- A finger-worked lever on the nose of a pluggable module. Turned 80 degrees forward it draws a release slide 2 mm, then serves to pull the module out with 30 N.
- Datum: pivot axis; x rearward, z up, y from the centre.
- Pivots: 1.7 mm journals, y 8.6 to 10.7.
- Slide: outer face at y 9.175. A lug each side, x 1.6 to 2.7, z -2.25 to -2.75, reaches y 10.75. Springs return it with 1.8 N at rest and must carry the lever back.
- Fixed stud each side, out to y 10.6: front face at x 1.1, z -4.6 to -5.35; rear face radial at -62 degrees, radius 4.75 to 5.6.
- Fixed domed pip each side, 1.4 mm, at x -0.2, z -5.1, reaching y 9.92.
- Flange behind at x 4.6, out to y 9.175; cage's face at x 5.5; nose underside at z -8.1; overall width under 25 mm.
- A nylon grip is moulded round the bar and both bends, 0.6 mm thick.
- 100,000 a year.

It has to spring over the pips and carry 30 N in little width, so I bend a U from 0.7 mm spring-hard 301 strip in a progressive die. The bends have a 2.8 mm inside radius, four thicknesses, because the strip is hard.

The legs' inner faces lie at y 9.8. The pips therefore bite 0.12 mm into 0.9 mm holes and hold the lever shut. The bar sits 9.85 mm below the pivot and sweeps 13.8 mm for the slide's 2 mm, which keeps the finger force low.

A window in each leg has a curved inner edge that draws the lug forward, sloped so that the springs can drive it back. They bring the lever to about 20 degrees, where the legs meet the pips; below 15 degrees the edge no longer touches the lug, so a finger must click the lever shut. Shut, the shank rests on the stud's front face. Open, a horn at +18 degrees meets the rear face, since 18 - 80 = -62, and the pull bypasses the slide. Stress at 30 N is high and needs a test.

The model, in CadQuery:

```python
"""Bail."""

from math import cos, hypot, radians, sin, tan
import cadquery as cq

WIDTH = 18.35
SLIDER_T = 0.5
STROKE = 2
OVERRUN = 0.1
LUG_X0 = 5.1
LUG_X1 = 6.2
LUG_Z = 8.3
PIVOT_X, PIVOT_Z, SWING = 3.5, 10.8, 80
BAIL_T, BAIL_R, BAIL_Y, BAIL_REACH = 0.7, 2.8, 9.8, 9.5  # Y and REACH are inside sizes
BAR_X0, BAR_X1 = -0.6, 2.6  # the bar inside the grip
LEG_X0, LEG_Z1, SHANK_X, HOOK_X, HOOK_Z, HEEL_X, HEEL_Z = -1.9, 2.5, 1.1, 4.1, -2.15, 4.4, -5.5
PIVOT_HOLE, HUB_X, THROAT_R, THROAT_W, THROAT_ANGLE, NOTCH_R = 1.9, -0.1, 2.2, 0.8, 18, 0.6
CAM = [(12, -0.1, 0), (SWING, STROKE, 0), (SWING, 1.55, 0.45)]
STUD_ANGLE = -62
HORN_R = 5.35
PIP_X = -0.2
PIP_Z = -5.1
PIP_HOLE = 0.9


def side_plane():
    """The XZ workplane at the far side, to extrude across the whole width."""
    return cq.Workplane("XZ", origin=(0, WIDTH, 0))


def outline(corners):
    """A block across the width, through corners (x, z) or (x, z, radius)."""
    block = side_plane().polyline([c[:2] for c in corners]).close().extrude(2 * WIDTH)
    for x, z, *radius in corners:
        if radius:
            block = block.edges(cq.selectors.NearestToPointSelector((x, 0, z))).fillet(radius[0])
    return block


def polar(radius, angle):
    return radius * cos(radians(angle)), radius * sin(radians(angle))


def cam_point(swung, drawn, lifted):
    """Where the working corner of the slider's lug lies on the bail's leg at this swing, stroke and lift."""
    x, z, turn = LUG_X1 - PIVOT_X - drawn, LUG_Z + lifted - SLIDER_T / 2 - PIVOT_Z, radians(swung)
    return x * cos(turn) - z * sin(turn), x * sin(turn) + z * cos(turn)


def cam_window():
    """The hook's inner arc draws the lug forward, steeply enough for the springs to drive the bail back; a notch leaves the slider free."""
    rise, throat = [cam_point(*place) for place in CAM], polar(THROAT_R, THROAT_ANGLE)
    x, z = LUG_X0 - PIVOT_X - STROKE - OVERRUN + NOTCH_R - 0.1, LUG_Z - PIVOT_Z
    return (
        cq.Sketch()
        .arc(*rise)
        .segment(throat)
        .segment((HUB_X, 0))
        .segment((x, z))
        .segment((x, z - NOTCH_R))
        .segment((rise[0][0], z - NOTCH_R))
        .close()
        .assemble()
        .push([(x, z)])
        .circle(NOTCH_R)
        .push([throat])
        .circle(THROAT_W / 2)
        .clean()
        .push([(HUB_X, 0)])  # the hub, tangent to the notch and set back from the riding lug
        .circle(hypot(x - HUB_X, z) - NOTCH_R, mode="s")
        .reset()
    )


def leg_corners():
    """Outline of a leg, from the bar's front edge over horn, hook and heel to its rear edge: x, z, radius."""
    horn, bend = STUD_ANGLE + SWING, BAIL_R - BAIL_REACH
    return [(BAR_X0, bend + 0.1, 0.2), (LEG_X0, PIP_Z - 0.4, 1), (LEG_X0, LEG_Z1, 1), (HOOK_X + 0.6, LEG_Z1, 0.6), (*polar(HORN_R, horn), 0.1),
            (HOOK_X, HOOK_X * tan(radians(horn)), 0.2), (HOOK_X, HOOK_Z, 0.35), (SHANK_X, HOOK_Z), (SHANK_X, HEEL_Z, 0.1),
            (HEEL_X, HEEL_Z, 0.35), (HEEL_X, HEEL_Z - 0.85, 0.35), (BAR_X1, bend + 0.1, 0.1)]


def bail_block(skin=0):
    """The inside of the bail's U, or its outside with the skin of the strip's thickness."""
    y, z = BAIL_Y + skin, -BAIL_REACH - skin
    return (
        cq.Workplane("YZ", origin=(-WIDTH, 0, 0))
        .polyline([(-y, 3), (-y, z), (y, z), (y, 3)])
        .close()
        .extrude(2 * WIDTH)
        .edges("|X and <Z")
        .fillet(BAIL_R + skin)
    )


bail = (
    bail_block(BAIL_T)
    .cut(bail_block())
    .intersect(outline([(BAR_X0, -PIVOT_Z), *leg_corners(), (BAR_X1, -PIVOT_Z)]))
    .cut(side_plane().circle(PIVOT_HOLE / 2).extrude(2 * WIDTH))
    .cut(side_plane().moveTo(PIP_X, PIP_Z).circle(PIP_HOLE / 2).extrude(2 * WIDTH))
    .cut(side_plane().placeSketch(cam_window()).extrude(2 * WIDTH))
)

result = bail
```
